Four hundred robot wrists a year need a fork that joins the forearm's roll axis (x) to a tool head tilting about y; the axes cross at the datum. At x = 360 it meets a ring with twenty M8 threads on 188 mm, two 10 mm pins on 150 mm and a 90 mm spigot 6 mm long. The head, with a lug out to 125 mm, a neck 186 mm across at 100 mm from the tilt axis and a 204 mm flange at 172 mm, whose M8 screws on 190 mm have their heads 154 to 162 mm from that axis, tilts ±125°; it hangs on a reducer face at y = 110, with eight M10 threads and two 10 mm pins on 124 mm, and on a 60 mm trunnion whose 84 × 8 mm flange lies flush at y = -158. Mitre gears crossing at x = 180 run in 90 mm bearings seated 48 mm from there along x and y, and drive gears under a cover at y = 128, with a 20 mm idler axle at x = 90. Peak torques are 3,400 Nm about x and 3,100 Nm about y.

Every kilogram here hangs at the end of a long arm, so the fork is A356, sand-cast to get the gear rooms cored, then milled and drilled.

The slot ends at x = 128, which leaves 3 mm beyond the head's lug as it swings past. Two pockets in its flanks take the end-stop buffers. These meet the head's flange at 126°, but at 126.6° the head's neck strikes the end of the slot, when a buffer has given only 2 mm of its 12; the peak torque alone puts 18 kN on it and squeezes it further than that. The slot's end is 9.5 mm thick there and has nothing to spare, so the head's designer is asked to bring the neck down from 186 to 178 mm across before the parts are cast. That alone would give the buffers 5 mm, for at 127.7° the heads of the flange's screws would catch a plain pocket's edge on the side of the slot's end. This edge is therefore stepped back by 4 mm, 7 mm deep, and with the slimmer neck the buffers have about 9 mm. The reducer's pad stands 3 mm proud of the cheek, so only the pad needs facing, and the cheek there is 18 mm thick.

At the tail, 3,400 Nm on a 94 mm radius is 1.8 kN for each of twenty fixings. The fork's own body stands in line with them and leaves no way in for screws from the front, so studs stand in the ring and nuts go on behind a 26 mm flange. The groove for them is 17 mm wide: a stud standing 35 mm out of the ring passes the flange by 9 mm, and a 6.8 mm nut still slips past its end from the side.

Two threaded plugs, above and below, fill and drain the mitre gears' room. The larger gears, 83.5 mm over their teeth, must pass the 85 mm lips that their bearings seat on with 0.7 mm all round, which a sand core can't be trusted to hold. Both lips are therefore cored at 79 mm and bored to 85 in one setting with their bearing's seat.

The part in build123d (millimetres):

```python
"""Fork."""

import functools
import math
from typing import NamedTuple
from build123d import *

X, Y, Z = Vector(1, 0, 0), Vector(0, 1, 0), Vector(0, 0, 1)
STOCK = 3  # machining allowance on castings
LEAD = 0.8  # lead-in of bored seats
PITCH = {3: 0.5, 4: 0.7, 5: 0.8, 6: 1, 8: 1.25, 10: 1.5, 12: 1.75, 16: 2, 20: 2.5}
FINE = 1.5  # pitch of plugs, glands and fittings
TAP_DRILL = {3: 2.5, 4: 3.3, 5: 4.2, 6: 5, 8: 6.8, 10: 8.5, 12: 10.2, 16: 14, 20: 17.5}
CLEAR = {3: 3.4, 4: 4.5, 5: 5.5, 6: 6.6, 8: 9, 10: 11, 12: 13.5, 16: 17.5, 20: 22}
COUNTERBORE = {5: 10, 6: 11, 8: 14, 10: 17, 12: 20, 16: 26}
POINT = 0.3  # height of a 118 degree drill point, in diameters
CENTRE = [(0, 0)]


def polar(r, angle):
    return r * math.cos(math.radians(angle)), r * math.sin(math.radians(angle))


def circle_of(diameter, count, start=None):
    """Spots on a pitch circle, straddling the x axis unless a start angle is given."""
    start = 180 / count if start is None else start
    return [polar(diameter / 2, start + k * 360 / count) for k in range(count)]


def corners(dx, dy, x=0, y=0):
    return [(x + i * dx, y + j * dy) for i, j in ((1, 1), (-1, 1), (-1, -1), (1, -1))]


def face(origin, normal, across=None):
    """A plane whose normal points out of the metal."""
    normal = Vector(normal)
    return Plane(origin, across or (Y if abs(normal.X) > 0.9 else X), normal)


def behind(plane, depth=0):
    """The face that looks the other way, depth behind this one."""
    return Plane(plane.origin - plane.z_dir * depth, plane.x_dir, -plane.z_dir)


def outline(points, radius=0, on=Plane.XY):
    """A sketch: a polygon with rounded corners."""
    sketch = Face(Wire.make_polygon([(*p, 0) for p in points]))
    if sketch.normal_at().Z < 0:
        sketch = Face(Wire.make_polygon([(*p, 0) for p in reversed(points)]))
    return on * (sketch.fillet_2d(radius, sketch.vertices()) if radius else sketch)


def disc(diameter, on=Plane.XY, at=(0, 0)):
    return on * (Pos(*at) * Face(Wire.make_circle(diameter / 2)))


def belt(a, ra, b, rb, on=Plane.XY):
    """A sketch: two circles and their common tangents."""
    a, b = Vector(*a), Vector(*b)
    way = math.degrees(math.atan2((b - a).Y, (b - a).X))
    spread = math.degrees(math.acos((ra - rb) / (b - a).length))
    first = [a + Vector(*polar(ra, way + t)) for t in (spread, 180, -spread)]
    second = [b + Vector(*polar(rb, way + t)) for t in (-spread, 0, spread)]
    return on * Face(Wire([Edge.make_three_point_arc(*first), Edge.make_line(first[2], second[0]),
                           Edge.make_three_point_arc(*second), Edge.make_line(second[2], first[0])]))


def cross_section(x, y0, y1, z0, z1, radius):
    """A sketch across x: a rounded rectangle."""
    return outline([(y0, z0), (y1, z0), (y1, z1), (y0, z1)], radius, Plane.YZ.offset(x))


def side(y):
    """The plane of side views: its coordinates are x and z."""
    return Plane.XZ.offset(-y)


def half_section(points, on=Plane.XY, radius=0):
    """A sketch of (radius, height) points, to be revolved about the plane's normal. radius rounds the corners that lie off the axis."""
    sketch = outline(points)
    return on * (Plane.XZ * (sketch.fillet_2d(radius, [v for v in sketch.vertices() if v.X > 0]) if radius else sketch))


def spin(points, on=Plane.XY, mode=Mode.ADD, radius=0):
    revolve(half_section(points, on, radius), Axis(on.origin, on.z_dir), mode=mode)


def boss(on, diameter, low, high, at=(0, 0), mode=Mode.ADD):
    extrude(disc(diameter, on.offset(low), at), high - low, dir=on.z_dir, mode=mode)


class Holes(NamedTuple):
    """Drilled holes in a face. tap: (size, length of thread); sink: (diameter, depth) of a counterbore; fine: a pitch that isn't the coarse one; cone: diameter of a countersink."""
    face: Plane
    spots: list
    d: float
    depth: float
    tap: tuple = None
    sink: tuple = None
    reamed: bool = False
    fine: float = None
    cone: float = None

    @property
    def pitch(self):
        return self.fine or PITCH[self.tap[0]]

    def places(self):
        """Where the head of a screw bears."""
        return [self.face.location * Pos(x, y, -self.sink[1] if self.sink else 0) for x, y in self.spots]

    def threads(self):
        ends = [(self.face.from_local_coords((x, y, 0)), self.face.from_local_coords((x, y, -self.tap[1]))) for x, y in self.spots]
        return [{"male": False, "d": self.tap[0], "pitch": self.pitch, "from": list(a), "to": list(b)} for a, b in ends]


def tapped(on, spots, size, length, depth=None):
    return Holes(on, spots, TAP_DRILL[size], depth or length + 4 * PITCH[size], tap=(size, length))


def fine_tapped(on, spots, size, length, depth, pitch=FINE):
    return Holes(on, spots, size - pitch, depth, tap=(size, length), fine=pitch)


def clearance(on, spots, size, depth, sunk=0):
    return Holes(on, spots, CLEAR[size], depth + 1, sink=(COUNTERBORE[size], sunk) if sunk else None)


def reamed(on, spots, diameter, depth):
    return Holes(on, spots, diameter, depth, reamed=True)


def drill(*groups):
    tools = []
    for h in groups:
        mouth, length = h.sink or h.tap or (h.d, 0)
        step = [(mouth / 2, -length), (h.d / 2, -length)] if length else []
        if h.cone:
            mouth, step = h.cone, [(h.cone / 2, 0), (h.d / 2, (h.d - h.cone) / 2)]
        section = [(0, 1), (mouth / 2, 1), *step, (h.d / 2, -h.depth), (0, -h.depth - POINT * h.d)]
        tool = Solid.revolve(half_section(section), 360, Axis.Z)
        tools += [h.face.location * Pos(x, y) * tool for x, y in h.spots]
    add(tools, mode=Mode.SUBTRACT)


class Seat(NamedTuple):
    """A round machined face or bore: all metal within d is taken away from the face up to height. mouth: where its lead-in lies."""
    face: Plane
    d: float
    height: float = STOCK + 1
    mouth: float = 0
    at: tuple = (0, 0)


class Flat(NamedTuple):
    """A plane machined face within a rectangle (x0, y0, x1, y1). corner: the radius that the cutter leaves, where it is a recess."""
    face: Plane
    box: tuple
    height: float = STOCK + 1
    corner: float = 0


def machine(*cuts):
    for c in cuts:
        if isinstance(c, Flat):
            x0, y0, x1, y1 = c.box
            extrude(outline([(x0, y0), (x1, y0), (x1, y1), (x0, y1)], c.corner, c.face), c.height, dir=c.face.z_dir, mode=Mode.SUBTRACT)
            continue
        r = c.d / 2
        top = [(r, c.mouth - LEAD), (r + LEAD + 0.2, c.mouth + 0.2), (0, c.mouth + 0.2)] if c.mouth else [(r, c.height), (0, c.height)]
        spin([(0, 0), (r, 0), *top], Plane(c.face.location * Pos(*c.at)), Mode.SUBTRACT)


def bore(on, diameter, depth, at=(0, 0)):
    """A bored seat with its lead-in, from a machined face."""
    return Seat(on.offset(-depth), diameter, depth + STOCK + 1, depth, at)


RANGES = {"A1": (-185, 185), "A2": (-146, 0), "A3": (-119, 155), "A4": (-350, 350), "A5": (-125, 125), "A6": (-350, 350)}
GROOVE = (4, 2.5)


class Reducer(NamedTuple):
    """Cycloidal reducer with its own main bearings. z = 0 is the seat of the case's flange, the output faces +z."""
    flange: float
    thick: float
    case_circle: float
    case_count: int
    case_screw: int
    spigot: float
    spigot_length: float
    length: float
    output: float
    output_circle: float
    output_count: int
    output_screw: int
    pilot: float
    pilot_height: float  # negative: a recess
    hub: tuple  # the input: outside diameter, from, to

    @property
    def case_spots(self):
        return circle_of(self.case_circle, self.case_count)

    @property
    def output_spots(self):
        return circle_of(self.output_circle, self.output_count)

    @property
    def dowel_spots(self):
        return circle_of(self.output_circle, 2, 0)

    @property
    def case_dowels(self):
        return circle_of(self.case_circle, 2, 0)

    @property
    def o_ring(self):
        """Bore and height of the O-ring on the spigot."""
        return round(self.spigot - 2 * GROOVE[1]), -10


WRIST_REDUCER = Reducer(192, 20, 176, 12, 8, 160, 25, 50, 146, 124, 8, 10, 90, -5, (70, -25, 43))
FLANGE_REDUCER = Reducer(204, 24, 190, 20, 8, 150, 60, 28, 146, 124, 8, 10, 90, -5, (40, -60, 10))
DOWEL = 10
DOWEL_DEPTH = 14
SMALL_BUFFER = (30, 12, 8)


def gauge_hole(on, spot, wall):
    return tapped(on, [spot], 8, 12, wall + 2)


def toward(angle):
    """The direction in a side view that lies this far from x toward z."""
    return Vector(polar(1, angle)[0], 0, polar(1, angle)[1])


IDLER_BEARING = (20, 47, 14)
AXLE_D = IDLER_BEARING[0]
AXLE_SEAT = 11
FORK_END, FORK_FLANGE, FORK_NEAR, FORK_FAR, FORK_GAP = 360, 26, -158, 128, 110
FORK_RIM, FORK_NECK = 101, 97  # radii of the bolt ring, and of the body that runs straight into it
NUT_GROOVE = (82, 17)
FORK_JOINT, FORK_DOWEL_CIRCLE = circle_of(188, 20), 150
BEVEL_BEARING = (55, 90, 18)
CROSS_X, BEVEL_SEAT = 180, 48  # where the cross shafts lie, and their bearings from the apex
LIP_BORE, LIP_END = 85, 34  # of the lips that those bearings seat on; the bore ends this far from the apex, past the widest part of the mitre gears
FORK_ROWS = [(0, FORK_NEAR, 120, 100, 18), (42, FORK_NEAR, 120, 98, 19), (84, FORK_NEAR, 120, 95, 22), (126, -154, 120, 94, 29), (168, -145, 119, 94, 42), (210, -132, 114, 95, 60),
             (252, -117, 107, 96, 77), (294, -103, 100, FORK_NECK, 91), (FORK_END - FORK_FLANGE + 2, -FORK_NECK, FORK_NECK, FORK_NECK, 94)]  # x, near, far, half height, corner
FORK_TAIL, FORK_CAP_FACE, FORK_GEAR_FACE = face((FORK_END, 0, 0), X), face((0, FORK_NEAR, 0), -Y), face((0, FORK_FAR, 0), Y)
CAP_SPOTS = corners(30, 42)
COVER_SPOTS = [polar(89, a) for a in (90, 135, 180, 225, 270)] + [(CROSS_X + polar(76, a)[0], polar(76, a)[1]) for a in (-90, -30, 30, 90)] + [(CROSS_X / 2, s * 82.6) for s in (-1, 1)]
AXLE_AT = (CROSS_X / 2, 0)
COVER_DOWEL, COVER_DOWELS = 6, [polar(89, 157.5), (CROSS_X + 76, 0)]
RETAINER_SPOTS = circle_of(104, 4)
FORK_INNER_PAD = (76, 3)  # radius and height of the seat for the A5 reducer
FORK_SEATS = [Seat(FORK_TAIL, 220), bore(FORK_TAIL, BEVEL_BEARING[1], FORK_END - CROSS_X - BEVEL_SEAT),
              Seat(FORK_CAP_FACE, 190), bore(FORK_CAP_FACE, 85, 8), Seat(FORK_CAP_FACE.offset(-52), 60, 46, 44),
              Flat(FORK_GEAR_FACE, (-104, -104, 270, 104)), bore(FORK_GEAR_FACE, BEVEL_BEARING[1], FORK_FAR - BEVEL_SEAT, (CROSS_X, 0)), bore(FORK_GEAR_FACE, AXLE_D, AXLE_SEAT, AXLE_AT),
              Seat(FORK_TAIL.offset(CROSS_X + LIP_END - FORK_END), LIP_BORE, BEVEL_SEAT - LIP_END + 1),
              Seat(FORK_GEAR_FACE.offset(LIP_END - FORK_FAR), LIP_BORE, BEVEL_SEAT - LIP_END + 1, at=(CROSS_X, 0))]
FORK_FIXING = clearance(FORK_TAIL, FORK_JOINT, 8, FORK_FLANGE)
A5_OUTPUT_HOLES = clearance(FORK_GEAR_FACE, WRIST_REDUCER.output_spots, 10, FORK_FAR - FORK_GAP, 5)
FORK_GAUGE = gauge_hole(face((116, -160, 0), -Y), (0, 0), 32)
FORK_PINS = reamed(FORK_TAIL, circle_of(FORK_DOWEL_CIRCLE, 2, 0), DOWEL, DOWEL_DEPTH)
FORK_PLUGS = [fine_tapped(face((245, 0, s * 93), Z * s), CENTRE, 16, 18, 21) for s in (1, -1)]  # fill and drain the room of the mitre gears
SWIVEL_RIM, A6_DROP = FLANGE_REDUCER.flange / 2, 172  # the rim of the swivel's flange, and how far it lies from A5


def a5_stop(way):
    """Where a buffer stands in the flank of the slot: the swivel's flange meets it one degree past its range.."""
    along, out = (toward(way * a) for a in (179 - RANGES["A5"][1], 269 - RANGES["A5"][1]))
    return tapped(face(along * A6_DROP - out * (SWIVEL_RIM + SMALL_BUFFER[1]), out, along), CENTRE, SMALL_BUFFER[2], 13, 16)


A5_STOPS = [a5_stop(1), a5_stop(-1)]
FORK_HOLES = [FORK_FIXING, A5_OUTPUT_HOLES, tapped(FORK_CAP_FACE, CAP_SPOTS, 8, 16), tapped(FORK_GEAR_FACE, COVER_SPOTS, 6, 18, 21),
              tapped(FORK_GEAR_FACE, [(CROSS_X + x, y) for x, y in RETAINER_SPOTS], 5, 17, 20), FORK_GAUGE,
              reamed(FORK_GEAR_FACE, COVER_DOWELS, COVER_DOWEL, 9.5), reamed(FORK_GEAR_FACE, WRIST_REDUCER.dowel_spots, DOWEL - 0.03, 20)]  # under size: these two go through


@functools.cache
def fork_casting():
    x, near, far, half, corner = FORK_ROWS[0]
    nose = Vector(CROSS_X, 0)
    with BuildPart() as hollows:  # round the mitre gears' bearings, and in the near cheek
        loft([cross_section(*row) for row in ((148, -94, 94, -20, 20, 14), (215, -116, 98, -78, 78, 40), (262, -96, 88, -80, 80, 66), (304, -70, 70, -70, 70, 68), (338, -70, 70, -70, 70, 68))], ruled=True)
        boss(FORK_TAIL, 114, CROSS_X + BEVEL_SEAT - 10 - FORK_END, 0, mode=Mode.SUBTRACT)
        boss(FORK_GEAR_FACE, 114, BEVEL_SEAT - 10 - FORK_FAR, 0, (CROSS_X, 0), Mode.SUBTRACT)
        for stop in A5_STOPS:
            extrude(outline(corners(30, 44), 10, stop.face.offset(20)), -28, mode=Mode.SUBTRACT)
            boss(stop.face, 30, -24, 0, mode=Mode.SUBTRACT)
    with BuildPart() as recess:
        extrude(belt((0, 0), 80, (105, 0), 50, side(1 - FORK_GAP)), 19, dir=-Y, taper=3)
        boss(FORK_CAP_FACE, 84, -60, 0, mode=Mode.SUBTRACT)
    with BuildPart() as p:
        loft([cross_section(x, near, far, -half, half, corner) for x, near, far, half, corner in FORK_ROWS])
        end = outline([(near, 0), (far, 0), (far, half), (near, half)], on=Plane.YZ)
        revolve(end.fillet_2d(corner, [v for v in end.vertices() if v.Z > 1]), Axis((0, 0, 0), -Y), 180)
        floor, width = NUT_GROOVE
        boss(FORK_TAIL, 2 * FORK_RIM, -FORK_FLANGE, STOCK)
        spin([(floor, 0), (150, 0), (150, width + 12), (floor, width)], behind(FORK_TAIL, FORK_FLANGE), Mode.SUBTRACT, radius=3)
        boss(FORK_CAP_FACE, 178, -14, STOCK)
        extrude(belt((0, 0), 98, (CROSS_X, 0), 85, FORK_GEAR_FACE.offset(STOCK)), -60)
        extrude(outline(corners(13, 32), 9, FORK_GAUGE.face), -20)
        extrude([outline(corners(8, 7, 0, s * 20), 4, FORK_GAUGE.face) for s in (1, -1)], -5, mode=Mode.SUBTRACT)
        crotch = [nose + Vector(*polar(52, a)) for a in (145, 180, 215)]
        slot = [crotch[2], crotch[2] + Vector(*polar(110, -42)), Vector(-120, -120), Vector(-120, 120), crotch[0] + Vector(*polar(110, 42)), crotch[0]]
        room = Face(Wire([Edge.make_three_point_arc(*crotch), *[Edge.make_line(a, b) for a, b in zip(slot, slot[1:])]]))
        extrude(side(-FORK_GAP) * room, 2 * FORK_GAP + FORK_INNER_PAD[1], dir=Y, mode=Mode.SUBTRACT)
        fillet([e for e in p.edges(Select.NEW) if e.center().Y < 0.1 - FORK_GAP and e.center().X < CROSS_X / 2], 5)
        boss(behind(FORK_GEAR_FACE, FORK_FAR - FORK_GAP), 2 * FORK_INNER_PAD[0], -8, STOCK)
        add([hollows.part, recess.part], mode=Mode.SUBTRACT)
        for stop in A5_STOPS:
            extrude(outline(corners(21, 36), 6, stop.face), 30, mode=Mode.SUBTRACT)
            extrude(outline(corners(13, 28, -12), 6, stop.face.offset(4)), 26, mode=Mode.SUBTRACT)  # step that clears the heads of the flange's screws
        for plug in FORK_PLUGS:
            boss(plug.face, 28, 0, 10, mode=Mode.SUBTRACT)
        boss(FORK_TAIL, LIP_BORE - 2 * STOCK, CROSS_X - FORK_END - 2, 5, mode=Mode.SUBTRACT)  # rooms of the mitre gears, with stock in the lips
        boss(FORK_GEAR_FACE, LIP_BORE, -FORK_FAR - 24, LIP_END - FORK_FAR, (CROSS_X, 0), Mode.SUBTRACT)
        boss(FORK_GEAR_FACE, LIP_BORE - 2 * STOCK, -FORK_FAR, 5, (CROSS_X, 0), Mode.SUBTRACT)
        boss(FORK_GEAR_FACE, 58, -30, 5, mode=Mode.SUBTRACT)
        boss(FORK_CAP_FACE, 54, -60, 5, mode=Mode.SUBTRACT)
    return p.part


with BuildPart() as p:
    add(fork_casting())
    machine(*FORK_SEATS, Seat(behind(FORK_GEAR_FACE, FORK_FAR - FORK_GAP), 2 * FORK_INNER_PAD[0] + 2))
    drill(*FORK_HOLES, FORK_PINS, *FORK_PLUGS, *A5_STOPS)

result = p.part
```
